A hydraulic motor drives a vibrating shaft that lies parallel to it, 130 mm away, at the same speed: 2,520 rpm, either way, with 13.5 N m at most. One gear design should serve both shafts. We need 1,600 a year.

Both shaft ends are alike: 15.85 mm in diameter, 21 mm long from the shoulder, with a 3.97 mm square key 16 mm long whose top is 9.65 mm from the axis, and an M6 thread in the end.

Measured from the shoulder, the case's walls stand at 13 and 29 mm. Between them there is 70 mm of radius round each shaft. Nearer the shoulder a hub may pass through a 72 mm hole. The gears dip in oil, and the whole case shakes at 42 Hz.

Equal speed at 130 mm means two equal gears of 130 mm pitch diameter. I choose module 2 with 65 teeth. The force is only 13.5 / 0.065 = 208 N, about 20 MPa at a tooth 12 mm wide, so the distance sets the size and not the strength.

The blank is turned from quenched and tempered 42CrMo4, with rim, face and bore in one chucking so that the teeth run true. The keyway is broached and the teeth are hobbed. The key presses with about 80 MPa, which this steel takes without hardening.

The hub is 36 mm across and 27 mm long. It puts the teeth 15 to 27 mm from the shoulder, 2 mm from either wall. A recess 24 mm wide and 5.7 mm deep takes a washer and screw head. Its floor lies 0.3 mm beyond the shaft's end, so the screw clamps the gear and not the shaft.

The teeth are thinned to give 0.2 mm of backlash in the pair.

The model, in FreeCAD:

```python
"""Exciter gear. One on the exciter's shaft and one on its motor's, keyed, and clamped by an end screw; they dip in the oil that the case holds back.

The origin is on the axis, in the toothed end's face, 27 from the shaft's shoulder; z points along the hub toward the shoulder."""

import math
import FreeCAD as App
import Part
from FreeCAD import Vector

MOTOR_SHAFT, MOTOR_KEY = (15.875, 32), (3.97, 9.8)  # SAE J744 16-1: diameter, and length from the motor's mounting face, which is not used here; the keyway's width and its floor from the axis
MODULE, TEETH, BACKLASH, TOOTH_WIDE = 2, 65, 0.2, 12  # two like spur gears, 130 between their axes; 210 N on their teeth
GEAR_HUB = (36, 27)
GEAR_RECESS = (24, 5.7)


def polar(radius, angle):
    return Vector(radius * math.cos(math.radians(angle)), radius * math.sin(math.radians(angle)), 0)


def revolved(profile):
    """A solid of revolution about z from (diameter, z) or (diameter, z, corner radius) points."""
    # drawn on -x, so that the seam falls in a tooth gap
    points = [Vector(-p[0] / 2, 0, p[1]) for p in profile]
    corners = []
    for i, p in enumerate(profile):
        corner = points[i]
        if len(p) == 3:
            before = (points[i - 1] - corner).normalize()
            after = (points[(i + 1) % len(points)] - corner).normalize()
            half = before.getAngle(after) / 2
            length = p[2] / math.tan(half)
            middle = corner + (before + after).normalize() * (p[2] / math.sin(half) - p[2])
            corners.append((corner + before * length, middle, corner + after * length))
        else:
            corners.append((corner,))
    edges = []
    for corner, following in zip(corners, corners[1:] + corners[:1]):
        if len(corner) == 3:
            edges.append(Part.Arc(*corner).toShape())
        edges.append(Part.LineSegment(corner[-1], following[0]).toShape())
    return Part.Face(Part.Wire(edges)).revolve(Vector(0, 0, 0), Vector(0, 0, 1), 360)


PITCH_R = MODULE * TEETH / 2
TIP_R, ROOT_R = PITCH_R + MODULE, PITCH_R - 1.25 * MODULE
GEAR_OUTSIDE = [(GEAR_HUB[0] - 1, GEAR_HUB[1]), (GEAR_HUB[0], GEAR_HUB[1] - 0.5), (GEAR_HUB[0], TOOTH_WIDE, 2), (2 * TIP_R, TOOTH_WIDE), (2 * TIP_R, 0)]
GEAR_INSIDE = [(GEAR_RECESS[0], 0), GEAR_RECESS, (MOTOR_SHAFT[0], GEAR_RECESS[1]), (MOTOR_SHAFT[0], GEAR_HUB[1] - 1), (MOTOR_SHAFT[0] + 2, GEAR_HUB[1])]


def tooth_gap():
    """The gap on -x between two involute flanks of 20 degrees."""
    base = PITCH_R * math.cos(math.radians(20))
    involute = lambda r: math.sqrt((r / base) ** 2 - 1) - math.acos(base / r)
    half = lambda r: math.degrees((math.pi * MODULE + BACKLASH) / (4 * PITCH_R) + involute(r) - involute(PITCH_R))
    a, b = [[polar(r, 180 + side * half(r)) for r in (ROOT_R, PITCH_R, TIP_R + 0.2)] for side in (1, -1)]
    edges = [Part.Arc(*a), Part.LineSegment(a[2], b[2]), Part.Arc(b[2], b[1], b[0]), Part.LineSegment(b[0], a[0])]
    return Part.Face(Part.Wire([e.toShape() for e in edges]))


wide, floor = MOTOR_KEY
gear = revolved([*GEAR_OUTSIDE, *GEAR_INSIDE])
gear = gear.cut(Part.makeBox(floor, wide, GEAR_HUB[1], Vector(0, -wide / 2, 0)))
gap = tooth_gap().extrude(Vector(0, 0, TOOTH_WIDE))
gear = gear.cut([gap.rotated(Vector(0, 0, 0), Vector(0, 0, 1), 360 * i / TEETH) for i in range(TEETH)])

result = gear.removeSplitter()
Part.show(result)
```
